On a turntable disc of 344 mm, one upright on each side holds the rods that carry a cart's legs; this is the far one, 60 a year, outdoors and within reach of hands. Measure from the disc's axis and top face, x along the cart and y across it. Rods of 16 mm cross at x -118, 97 mm up, and x 136, 58 up. A latch tube of 28 mm crosses at x 48, 66 up; its block is held by two M6 screws at x 32 and 64, 42 up. Spacers end at y 96.8 on the inside, and rollers begin at y 102.5 outside. The disc has M6 nuts at x -55, 20 and 100, y 73. A lifted cart leg pulls the upright up with about 1,550 N.

The spacers and rollers leave 5.7 mm, so the upright is 5 mm plate. With its foot folded inward it reaches the disc's nuts and needs no weld. 5052-H32 takes the 6.5 mm inside bend.

The foot is the weak place. The pull acts at y 99.5 and the screws hold at y 73, so 1,550 × 26.5 mm gives 41 N m. Over 196 mm of foot, less three holes, that is about 56 MPa against a yield of 193.

The outline runs straight from the foot's ends to a 15 mm radius round each rod, so the plate follows the load and no corner stands out. The rods' 16.2 mm holes are drilled in a jig after bending, since the rods must pass this plate and its partner in line. The latch tube's hole is 28.4 mm, cut by laser. Tumbling breaks the edges, and white powder coat covers all but the holes for the rods and the latch tube. These are plugged first, since 0.08 mm of coat on the wall would take 0.16 of the rods' 0.2 mm of play.

The part in CadQuery (millimetres):

```python
"""Far cheek, the far upright. x and y run from the disc's axis; z = 0 lies 180 mm below the disc's top face."""

from math import acos, atan2, cos, hypot, sin
import cadquery as cq

PLATE, PLATE_R = 5, 6.5  # thickness and inside bend radius
CLEAR = {3: 3.4, 4: 4.5, 5: 5.5, 6: 6.6, 8: 9}  # ISO 273 clearance holes
DISC_Z, DISC_D, DISC_T = 174, 344, 6
DISC_TOP = DISC_Z + DISC_T
RODS = ((-118, 277), (136, 238))
CHEEK_Y, CHEEK_BASE, CHEEK_R, CHEEK_FOOT = 102, (-78, 118), 15, 40
CHEEK_SCREWS, CHEEK_SCREW_Y = (-55, 20, 100), 73  # beside the latch, where a key reaches them
TUBE_BORE = 16.2
ROLLER_D = 28
LATCH_X = 48
LATCH_Z = 246
BARREL_HOLE = ROLLER_D + 0.4
BLOCK_SCREW = (16, -24)
BLOCK_SCREWS = [(x, BLOCK_SCREW[1]) for x in (-BLOCK_SCREW[0], BLOCK_SCREW[0])]


def belted(a, ra, b, rb):
    """The four points where two common tangents touch two circles."""
    base, spread = atan2(b[1] - a[1], b[0] - a[0]), acos((ra - rb) / hypot(b[0] - a[0], b[1] - a[1]))
    return [(c[0] + r * cos(base + way * spread), c[1] + r * sin(base + way * spread)) for c, r, way in ((a, ra, -1), (b, rb, -1), (b, rb, 1), (a, ra, 1))]


knee = DISC_TOP + PLATE + PLATE_R
top = RODS[0][1] + 2 * CHEEK_R
left, right = (CHEEK_BASE[0], knee), (CHEEK_BASE[1], knee)
ridge = belted(RODS[0], CHEEK_R, RODS[1], CHEEK_R)[2:]

# Outline seen along y, with the holes of the upright
cheek = (
    cq.Workplane("XZ")
    .moveTo(left[0], DISC_TOP)
    .lineTo(right[0], DISC_TOP)
    .lineTo(*right)
    .lineTo(*belted(right, 0, RODS[1], CHEEK_R)[1])
    .threePointArc((RODS[1][0] + CHEEK_R, RODS[1][1]), ridge[0])
    .lineTo(*ridge[1])
    .threePointArc((RODS[0][0] - CHEEK_R, RODS[0][1]), belted(left, 0, RODS[0], CHEEK_R)[2])
    .lineTo(*left)
    .close()
    .pushPoints(RODS)
    .circle(TUBE_BORE / 2)
    .pushPoints([(LATCH_X, LATCH_Z)])
    .circle(BARREL_HOLE / 2)
    .pushPoints([(LATCH_X + x, LATCH_Z + z) for x, z in BLOCK_SCREWS])
    .circle(CLEAR[6] / 2)
    .extrude(CHEEK_Y + 1, both=True)
)

# Section of the bent plate
bent = (
    cq.Workplane("YZ")
    .moveTo(CHEEK_Y - CHEEK_FOOT, DISC_TOP)
    .lineTo(CHEEK_Y - PLATE - PLATE_R, DISC_TOP)
    .tangentArcPoint((CHEEK_Y, knee), relative=False)
    .lineTo(CHEEK_Y, top)
    .lineTo(CHEEK_Y - PLATE, top)
    .lineTo(CHEEK_Y - PLATE, knee)
    .tangentArcPoint((CHEEK_Y - PLATE - PLATE_R, DISC_TOP + PLATE), relative=False)
    .lineTo(CHEEK_Y - CHEEK_FOOT, DISC_TOP + PLATE)
    .close()
    .extrude(DISC_D, both=True)
)

# Screw holes in the foot
screws = (
    cq.Workplane("XY", origin=(0, 0, DISC_TOP))
    .pushPoints([(x, CHEEK_SCREW_Y) for x in CHEEK_SCREWS])
    .circle(CLEAR[6] / 2)
    .extrude(PLATE + 1)
)

result = cheek.intersect(bent).cut(screws)
```
